If a finger slips out of a hand-worn throttle, its lever must swing up to a stop, where the electronics see the fault. This spring does that.

Datum: the lever's axis; angles anticlockwise from the wrist direction, seen from the thumb side, lever at rest.
- Lever travel: −20° to +60°; positive is curling.
- Drag, weight and rubbing: 25 N mm at most, to be beaten from +60° down to −17°.
- Finger comfort: no more than 70 N mm at +60°.
- Inside it: a fixed washer, 11.6 mm across. Outside: a 15.4 mm bore. Axial room: 4.8 mm.
- Fixed end: a slot 1.2 mm wide, tangential at 285°, centred 6.5 mm from the axis and running clockwise for 7.6 mm.
- Moving end: a 1 mm hole along the axis, at radius 6.9 mm and 47°.
- Sweat; 360,000 strokes a year; 200 springs a year.

The room is a ring between 11.6 and 15.4 mm, so the wire must be thin and the coil short. Hard stainless 301 wire of 0.8 mm stands the sweat. Fitted and at rest, it has a mean diameter of 13.4 mm and 4.3 turns, which take 4.5 mm of the axial room.

Its rate is 185,000 × 0.8⁴ / (64 × 13.4 × 4.3) = 20.5 N mm a radian, or 0.36 a degree. It is fitted 115° wound up at rest, of which about 12° go as it settles on the washer. That leaves 31 N mm at −17° and 59 at +60°.

Curling winds it tighter. At +60° its inside is still 12.1 mm, so it doesn't grip the washer. The stress there is about 1,230 MPa with the curvature allowed for, so its life needs a test.

A straight 7 mm leg lies in the slot. The other end bends along the axis into the lever's hole, so both hook in without fasteners.

CAD program (CadQuery, mm):

```python
"""Return spring, wound up as it sits with the lever at rest. z runs along the lever's axis toward the thumb side, and +x lies at the brief's 285°.
A right-hand coil up z: the leg for the slot meets it on +x, and the hook for the lever's hole ends it."""

import cadquery as cq

SPRING_WIRE = 0.8
SPRING_R = 6.7
SPRING_TURNS = 4.3
SPRING_PITCH = 0.85
SPRING_LEG = 7
SPRING_BEND = 1.6
SPRING_HOOK = 1.8

coil = cq.Wire.makeHelix(SPRING_PITCH, SPRING_PITCH * SPRING_TURNS, SPRING_R).Edges()[0]
start, start_dir = coil.positionAt(0), coil.tangentAt(0)
end, end_dir = coil.positionAt(1), coil.tangentAt(1)

leg_end = start - start_dir * SPRING_LEG
leg = cq.Edge.makeLine(leg_end, start)
bend_end = end + (end_dir + cq.Vector(0, 0, 1)) * SPRING_BEND
bend = cq.Edge.makeTangentArc(end, end_dir, bend_end)
hook = cq.Edge.makeLine(bend_end, bend_end + bend.tangentAt(1) * SPRING_HOOK)
path = cq.Wire.assembleEdges([leg, coil, bend, hook])

spring = (
    cq.Workplane(cq.Plane(origin=leg_end, normal=start_dir))
    .circle(SPRING_WIRE / 2)
    .sweep(path, transition="transformed")
)

result = spring
```
